A small toothed belt runs on the outside of a robot's wrist. The cover keeps fingers and carton dust off it and carries an air joint.

Datum: the wrist's bending axis on the side plate's outer face, y toward the tool, in mm.
- Side plate: M4 threads at (±26, 12), (±23, 52) and (0, -29.5).
- Pulleys at (0, 0) and (0, 70.5): 27 across, 13 high, with the belt round them.
- Tension roller: sweeps a circle of 29 about (13.3, 33.25), 15.5 high.
- A ball bearing, 42 outside, lies in the plate at (0, 0), 1 mm under the surface. The cover must keep it in, touching nothing inside 38.5.
- Rotary air joint, outside on the same axis: foot 26 across, M4 screws at (±30, 0), hose pull 20 N.
- 0 to 40 °C. 400 a year.

The air joint needs firm threads and the bearing needs a stiff rim, so the cover is a thick-walled block milled from 6061 flat bar and not a folded sheet.

It is 19 mm high. The room inside is 16.5 mm deep, 1 mm above the roller, under a 2.5 mm roof. Round the upper pulley the room has a radius of 19.5 mm. The rim therefore overlaps the bearing's outer ring by 1.5 mm and keeps it in without touching its seal. Round the lower pulley the radius is 16 mm. A 31 mm pocket gives the roller 1 mm all round as it is adjusted.

The outside has radii of 37 and 27 mm, so the walls hold the five through holes and the joint's two M4 threads, 10 mm deep. The outer edge has a 2 mm chamfer. There is no gasket, so fine dust may still enter.

The model, in build123d:

```python
"""Belt cover."""

import math
from collections import namedtuple
from build123d import *

Holes = namedtuple("Holes", "kind plane at d depth pitch", defaults=[0])  # the plane's normal points out of the metal
PITCH = {3: 0.5, 4: 0.7, 5: 0.8, 6: 1, 8: 1.25, 10: 1.5, 12: 1.75, 16: 2}
CLEAR = {3: 3.4, 4: 4.5, 5: 5.5, 6: 6.6, 8: 9, 10: 11, 12: 13.5, 16: 18}
GROOVE = {1.5: (2.5, 1.1), 2: (2.7, 1.5), 2.5: (3.4, 1.9)}  # face groove for an O-ring's cord: width, depth; that of 1.5 lies open to a spigot
X, Y, Z = Vector(1, 0, 0), Vector(0, 1, 0), Vector(0, 0, 1)


def polar(r, degrees, about=(0, 0)):
    return about[0] + r * math.cos(math.radians(degrees)), about[1] + r * math.sin(math.radians(degrees))


def both(*points):
    return [(side * p[0], *p[1:]) for side, row in ((1, points), (-1, points[::-1])) for p in row]


def facing(normal, x=0, y=0, z=0):
    return Plane((x, y, z), x_dir=Y if normal.X else X, z_dir=normal)


def up(z):
    return facing(Z, z=z)


def down(z):
    return facing(-Z, z=z)


def drilled(plane, at, screw, depth):
    return Holes("drilled", plane, at, CLEAR[screw], depth)


def tapped(plane, at, d, depth, pitch=0):
    return Holes("tapped", plane, at, d, depth, pitch or PITCH[d])


def tapped_through(plane, at, d, depth, pitch=0):
    return Holes("tapped through", plane, at, d, depth, pitch or PITCH[d])


def sunk(floor, at, d, height):
    return Holes("sunk", floor.offset(height), at, d, height)


LEAD = 0.6
WRIST_SPAN = 70.5


def behind(points):
    """The same points for a plane that faces down, where y runs the other way."""
    return [(x, -y, *more) for x, y, *more in points]


SIDE_T = 11
COVER_SCREWS = both((26, 12), (23, 52)) + [(0, -29.5)]
ROLLER_AT = (13.3, WRIST_SPAN / 2)
ROLLER_THROW = 2
SIDE_ROLLER = tapped_through(up(SIDE_T), [(ROLLER_AT[0], ROLLER_AT[1] - ROLLER_THROW)], 4, SIDE_T)
COVER, COVER_ROOM, COVER_H, COVER_WALL, COVER_EDGE = [(0, 0, 37), (0, WRIST_SPAN, 27)], [(0, 0, 19.5), (0, WRIST_SPAN, 16)], 19, 2.5, 2  # its rim keeps the support bearing in
COVER_HOLES = drilled(up(COVER_H), COVER_SCREWS, 4, COVER_H)
COVER_ROLLER = sunk(down(COVER_H - COVER_WALL), behind(SIDE_ROLLER.at), 31, COVER_H - COVER_WALL)
UNION_EARS = both((30, 0))
COVER_UNION = tapped(up(COVER_H), UNION_EARS, 4, 10)


def outline_path(circles):
    """Anticlockwise round the circles (x, y, r), as a belt runs; a negative r is hollow. For each: where its arc starts, its middle, its end."""
    turns = [math.degrees(math.atan2(b[1] - a[1], b[0] - a[0]) - math.acos((a[2] - b[2]) / math.dist(a[:2], b[:2]))) for a, b in zip(circles, circles[1:] + circles[:1])]
    arcs = []
    for (x, y, r), start, end in zip(circles, turns[-1:] + turns, turns):
        sweep = (end - start) % 360 - 360 * (r < 0)
        arcs.append([polar(r, start + sweep * f, (x, y)) for f in (0, 0.5, 1)])
    return arcs


def outline(circles):
    """The face inside those circles and their tangents."""
    if len(circles) == 1:
        return Face(Wire.make_circle(circles[0][2], Plane(circles[0][:2])))
    arcs = outline_path(circles)
    return Face(Wire([e for a, b in zip(arcs, arcs[1:] + arcs[:1]) for e in (Edge.make_three_point_arc(*a), Edge.make_line(a[2], b[0]))]))


def turned(section, plane=Plane.XY):
    """A round body about the plane's normal, from its half section: corners (r, z), or (r, z, radius) where they are rounded."""
    half = Face(Wire.make_polygon([(r, 0, z) for r, z, *_ in section]))
    for r, z, radius in (corner for corner in section if len(corner) == 3):
        half = half.fillet_2d(radius, half.vertices().sort_by_distance((r, 0, z))[:1])
    return Solid.revolve(plane * half, 360, Axis(plane.origin, plane.z_dir))


def cut(*patterns):
    """Takes each pattern of holes out of the piece that is being built."""
    for h in patterns:
        r = h.d / 2
        section = {
            "tapped": [(0, 0), (r, 0), (r, -h.depth), (r - h.pitch / 2, -h.depth), (r - h.pitch / 2, -h.depth - 3 * h.pitch), (0, -h.depth - 3 * h.pitch)],
            "reamed": [(0, 0), (r, 0), (r, -h.depth), (r - 0.1, -h.depth), (r - 0.1, -h.depth - 1), (0, -h.depth - 1)],
            "seat": [(0, 0), (r + LEAD, 0), (r, -LEAD), (r, -h.depth), (0, -h.depth)],
        }.get(h.kind, [(0, 0), (r, 0), (r, -h.depth), (0, -h.depth)])
        if h.kind == "groove":
            section = [(r + side * GROOVE[h.pitch][0] / 2, z) for side, z in ((-1, 0), (1, 0), (1, -h.depth), (-1, -h.depth))]
        with Locations(h.plane), Locations(*h.at):
            add(turned(section), mode=Mode.SUBTRACT)


with BuildPart() as cover:
    with BuildSketch():
        add(outline(COVER))
    extrude(amount=COVER_H)
    chamfer(cover.faces().sort_by(Axis.Z)[-1].edges(), COVER_EDGE)
    with BuildSketch():
        add(outline(COVER_ROOM))
    extrude(amount=COVER_H - COVER_WALL, mode=Mode.SUBTRACT)
    cut(COVER_HOLES, COVER_ROLLER, COVER_UNION)

result = cover.part
```
